- Fixes a rail on top of a crossing tie in a bolted tube frame, and locates the two.
- The rail is 15 mm square with 2 mm walls. At each crossing it has a 7 mm hole in its top wall and a 5.5 mm reamed hole in its bottom wall.
- The tie's top wall, 1.5 mm thick, has a 5.5 mm reamed hole in line.
- An M4 × 16 screw comes up from inside the tie, its head under that wall. At 2 N m it pulls with 2.5 kN, which must not crush the rail.
- Someone holds this part from above with a spanner.
- 16 a year.

A plain nut on top of the rail would put 2.5 kN through a hollow tube and squeeze it. This one has a 6.95 mm sleeve, 13 mm long, that reaches down to the bottom wall. The screw then clamps only that wall and the tie's. The sleeve's shoulder bears on about 14 mm², or 176 MPa, which 6061-T6 takes.

Below the shoulder a 5.45 mm pilot fills the rail's reamed hole and goes 1.2 mm into the tie. That locates the joint, so the frame comes out square without a jig. It stops 0.3 mm short of the tie wall's inner face, so the screw head seats on the wall and not on the pilot.

The head is a 10 mm hexagon, 3 mm thick. The nut is turned from hexagon bar and tapped M4 right through.

The model, in FreeCAD:

```python
"""Rail nut."""

import math

import FreeCAD as App
import Part
from FreeCAD import Vector

TUBE = 15
RAIL_WALL = 2
LEAD_IN = 0.3
SLEEVE_D, SLEEVE_PLAY, SLEEVE_FLATS, SLEEVE_HEAD = 7, 0.05, 10, 3
PILOT_D, PILOT = 5.5, 1.2  # at each joint of the frame a turned pilot enters a reamed hole in the other tube
RAIL_SLEEVE_LENGTH = TUBE - RAIL_WALL

corner = SLEEVE_FLATS / 2 / math.cos(math.pi / 6)
points = [Vector(corner * math.cos(i * math.pi / 3), corner * math.sin(i * math.pi / 3), 0) for i in range(6)]
head = Part.Face(Part.makePolygon(points + points[:1])).extrude(Vector(0, 0, SLEEVE_HEAD))

sleeve = Part.makeCylinder((SLEEVE_D - SLEEVE_PLAY) / 2, RAIL_SLEEVE_LENGTH, Vector(0, 0, -RAIL_SLEEVE_LENGTH))

pilot_r = (PILOT_D - SLEEVE_PLAY) / 2
pilot_length = RAIL_WALL + PILOT
bottom = -RAIL_SLEEVE_LENGTH - pilot_length
pilot = Part.makeCylinder(pilot_r, pilot_length - LEAD_IN, Vector(0, 0, bottom + LEAD_IN))
lead_in = Part.makeCone(pilot_r - LEAD_IN, pilot_r, LEAD_IN, Vector(0, 0, bottom))

nut = head.multiFuse([sleeve, pilot, lead_in]).removeSplitter()
nut = nut.cut(Part.makeCylinder(4 / 2, SLEEVE_HEAD - bottom + 2, Vector(0, 0, bottom - 1)))

result = nut
Part.show(result)
```
